We need the piece that carries the display console between the two steel columns of a gym climber. The columns' facing sides are 150 mm apart, with 3 mm walls.

Take the middle of the console's flat back as datum. The back has four M5 threaded inserts, 8 mm deep: two at 25 mm either side and 33 mm below, two at 54 mm either side and 60 mm above. Stock M5 × 16 screws come in from behind.

A battery door, 88 mm wide and 54 mm high, is centred 35 mm above the datum. Staff must be able to lift it off backwards with the console in place. A cable leaves the back 78 mm below the datum.

Users press keys and sometimes lean on the console: allow 200 N at either upper screw. Indoor air, sweat. 300 a year.

The door rules out a plain plate, so the piece is a cross bar with two uprights. The bar is 25 mm high and spans the full 150 mm, ready to weld to both columns. It lies below the door and above the cable. The uprights are 16 mm wide and stand 92 mm apart, which leaves 2 mm on each side of the door.

It is cut in one piece from 8 mm S235 plate. That thickness suits the screws: 8 mm in the plate leaves 8 mm for the insert. A 200 N push at an upper screw acts 80 mm above the bar, so an upright sees 200 × 80 / 171 mm³ = 94 MPa, well below the steel's 235.

The outline is laser-cut. The 6 mm holes are smaller than the plate is thick, so they are drilled. Inside corners at the uprights' feet have radii. Powder coat protects the piece after welding.

The part in CadQuery (millimetres):

```python
"""Console bar."""

import cadquery as cq

PLATE = 8
COLUMN_W = 100
COLUMN_X = 125
GAP = 2 * COLUMN_X - COLUMN_W
CONSOLE_SCREWS = [(s * x, y) for x, y in ((25, -33), (54, 60)) for s in (-1, 1)]


def mirrored(*half):
    """The corners on the right, and then back down the left."""
    return [*half, *[(-x, y) for x, y in half[::-1]]]


result = (
    cq.Workplane("XY")
    .polyline(mirrored((GAP / 2, -45), (GAP / 2, -20), (62, -20), (62, 74), (46, 74), (46, -20)))
    .close()
    .extrude(PLATE)
)

# outer feet of the arms
result = (
    result.edges("|Z")
    .filter(lambda e: abs(abs(e.Center().x) - 62) < 0.1 and abs(e.Center().y + 20) < 0.1)
    .fillet(4)
)

# inner feet and tops of the arms
result = (
    result.edges("|Z")
    .filter(lambda e: abs(abs(e.Center().x) - 46) < 0.1 or abs(e.Center().y - 74) < 0.1)
    .fillet(6)
)

result = (
    result.faces(">Z")
    .workplane(origin=(0, 0, PLATE))
    .pushPoints(CONSOLE_SCREWS)
    .hole(6)
)
```
